Under a mower's deck a belt runs just above the blade, and a cover must keep cut grass and stones out of it. With the crankshaft's axis and the deck's top face as datum, the deck's underside is at -4 mm. The engine's pulley is 110 mm across; the alternator's is 64 mm, and slides between 207 and 248 mm behind the axis, with its shaft ending at -47 mm. A blade hub 42 mm across passes down round the crankshaft to a 72 mm flange that carries the blade, and the blade's wings turn at -83 mm. M6 threads in the deck stand 80 mm either side of the centre, at 52 mm ahead of the axis and 270 mm behind it. Bolt heads begin 71 mm from the centre. Water will get in and must run out. The cover comes off for each belt change. Quantity: 800 a year.

There is little height to use, so I make a shallow pan. Its floor's inner face lies at -49 mm, 2 mm below the alternator's shaft, and its underside at -51 mm leaves 32 mm to the blade's wings.

Laser-cut and folded 2 mm DC01 suits it: it carries no drive load, and a drawn pan would need a press tool that 800 a year don't repay. The side walls stand 64 mm from the centre inside, which gives the large pulley 9 mm and still passes the bolt heads. The ends lie at -72 and 290 mm, 10 mm beyond the small pulley at full travel.

The walls rise to 0.5 mm below the deck, and flaps lap the corners, so grass finds no wide gap. Four tabs, folded outward from the sides, take the M6 bolts. The floor has a 46 mm hole for the hub, 2 mm clear all round, and a 6 mm drain near each end. The hub's flange doesn't pass that hole, so for a belt change the blade and hub come off first, then the cover.

The part in CadQuery (millimetres):

```python
"""Belt shield. A pan, shut all round and up to the deck, with two drain holes."""

import cadquery as cq

SHEET = 2
PLATE = 4
CLEAR = {4: 4.5, 5: 5.5, 6: 6.6, 8: 9, 10: 11}  # clearance holes, ISO 273
SIDES = (1, -1)  # left, right
DRAIN = 6
PLAY = 0.5
SHIELD_X, SHIELD_YS, SHIELD_Z, SHIELD_BOLTS = 64, (-72, 290), -51, [(a * 80, y) for a in SIDES for y in (-52, 270)]
HUB_D = 42

top, side, (front, rear) = -PLATE - SHEET / 2, SHIELD_X + SHEET / 2, SHIELD_YS
rim, corner, tab = -PLATE - PLAY, SHIELD_Z + 3 * SHEET, 12
middle, length = (front + rear) / 2, rear - front


def block(x, y, z0, z1):
    """A block in the middle of the pan, x by y in plan."""
    return cq.Workplane("XY", origin=(0, middle, z0)).box(x, y, z1 - z0, centered=(True, True, False))


# floor folded up at the sides
across = (
    block(2 * (SHIELD_X + SHEET), length - 4 * SHEET, SHIELD_Z, rim)
    .edges("|Y and <Z").fillet(2 * SHEET)
    .cut(block(2 * SHIELD_X, length - 4 * SHEET, SHIELD_Z + SHEET, rim).edges("|Y and <Z").fillet(SHEET))
)

# floor folded up at the front and rear
lengthwise = (
    block(2 * (SHIELD_X - 2 * SHEET), length + 2 * SHEET, SHIELD_Z, rim)
    .edges("|X and <Z").fillet(2 * SHEET)
    .cut(block(2 * (SHIELD_X - 2 * SHEET), length, SHIELD_Z + SHEET, rim).edges("|X and <Z").fillet(SHEET))
)

# walls out to the corners
ends = (
    cq.Workplane("XY", origin=(0, 0, corner))
    .pushPoints([(0, front - SHEET / 2), (0, rear + SHEET / 2)])
    .rect(2 * (SHIELD_X - PLAY), SHEET)
    .extrude(rim - corner)
)
walls = (
    cq.Workplane("XY", origin=(0, 0, corner))
    .pushPoints([(s * side, middle) for s in SIDES])
    .rect(SHEET, length + 2 * SHEET)
    .extrude(rim - corner)
)
shield = across.union(lengthwise).union(ends).union(walls)

for x, y in SHIELD_BOLTS:
    s = 1 if x > 0 else -1
    relief = (  # bend relief
        cq.Workplane("XY", origin=((s * SHIELD_X + x) / 2, y, top - 5))
        .rect(abs(x) - SHIELD_X, 2 * (tab + SHEET))
        .extrude(5 - top)
    )
    inner, outer, tip = s * SHIELD_X, s * (SHIELD_X + SHEET), x + s * 11
    bend = s * (SHIELD_X + 2 * SHEET)
    upper, lower = top + SHEET / 2, top - SHEET / 2
    lug = (
        cq.Workplane("XZ", origin=(0, y + tab, 0))
        .moveTo(inner, top - 10)
        .lineTo(inner, upper - 2 * SHEET)
        .tangentArcPoint((bend, upper), relative=False)
        .lineTo(tip, upper)
        .lineTo(tip, lower)
        .lineTo(bend, lower)
        .tangentArcPoint((outer, lower - SHEET), relative=False)
        .lineTo(outer, top - 10)
        .close()
        .extrude(2 * tab)
    )
    shield = shield.cut(relief).union(lug)

result = (
    shield.copyWorkplane(cq.Workplane("XY"))
    .pushPoints(SHIELD_BOLTS).hole(CLEAR[6])
    .pushPoints([(0, 0)]).hole(HUB_D + 4)
    .pushPoints([(0, front + 16), (0, rear - 16)]).hole(DRAIN)
)
```
